- Fixes a curved solar panel to the rims of two round platforms, with two brackets on each.
- Radii are from the common axis; heights are from a platform's top face.
- Panel: inner face at 880.2 mm, 2 mm thick, with 5.5 mm holes at 22 mm height. It is screwed on last, from outside, when its back cannot be reached.
- Lower platform: rim at 880.1 mm. Upper platform: rim at 845.1 mm. The same bracket should suit both.
- Both are honeycomb and take M5 inserts of 14 mm diameter, which need at least 10 mm of core outside them; the core ends 2.1 mm inside the rim.
- Load: panel of 6.7 kg, 7 g along the axis.
- Four a year.

The upper platform decides the shape, because its rim is 35 mm short of the panel. The bracket is an angle whose foot has its hole 58 mm behind the panel. That puts the insert at 822 mm radius, with 14 mm of core outside it on the smaller platform. On the larger one the same foot simply lies further in.

I fold it from 3 mm 5052 aluminium, 20 mm wide. A quarter of the panel's load is 6.7 × 9.81 × 7 / 4 = 115 N. On the upper platform it acts 36 mm outside the rim: 115 × 36 / (20 × 3² / 6) = 138 MPa, against a yield of about 190. At 2 mm thickness it would be 311 MPa and the bracket would bend.

The upright is 34 mm high. Its 6.4 mm hole, at 22 mm, takes an M5 clinch nut, so the panel's screw finds a thread without a hand behind it.

The part in FreeCAD (millimetres):

```python
"""Panel bracket."""

import math
import FreeCAD as App
import Part
from FreeCAD import Vector

BRACKET_HOLE_Z = 22
BRACKET_REACH = 58
CLINCH = {4: (5.4, 7.9), 5: (6.4, 8.7)}  # self-clinching nuts: hole and body
CLEAR = {3: 3.4, 4: 4.5, 5: 5.5, 6: 6.6, 10: 11, 12: 14}


def angle_bracket(foot, height, width, t):
    """Its upright's outer face lies on x = 0, and its foot points to -x."""
    inner = t if t < 5 else 1.5 * t
    outer = inner + t
    y = -width / 2
    centre = Vector(-outer, y, outer)
    diagonal = Vector(math.sqrt(0.5), 0, -math.sqrt(0.5))

    p1 = Vector(-foot, y, 0)
    p2 = Vector(-outer, y, 0)
    p3 = Vector(0, y, outer)
    p4 = Vector(0, y, height)
    p5 = Vector(-t, y, height)
    p6 = Vector(-t, y, outer)
    p7 = Vector(-outer, y, t)
    p8 = Vector(-foot, y, t)
    profile = Part.Wire([
        Part.makeLine(p1, p2),
        Part.Arc(p2, centre + diagonal * outer, p3).toShape(),
        Part.makeLine(p3, p4),
        Part.makeLine(p4, p5),
        Part.makeLine(p5, p6),
        Part.Arc(p6, centre + diagonal * inner, p7).toShape(),
        Part.makeLine(p7, p8),
        Part.makeLine(p8, p1),
    ])
    return Part.Face(profile).extrude(Vector(0, width, 0))


bracket = angle_bracket(BRACKET_REACH + 12, 34, 20, 3)
nut_hole = Part.makeCylinder(CLINCH[5][0] / 2, 3, Vector(0, 0, BRACKET_HOLE_Z), Vector(-1, 0, 0))
foot_hole = Part.makeCylinder(CLEAR[5] / 2, 3, Vector(-BRACKET_REACH, 0, 0))

result = bracket.cut(nut_hole).cut(foot_hole)
Part.show(result)
```
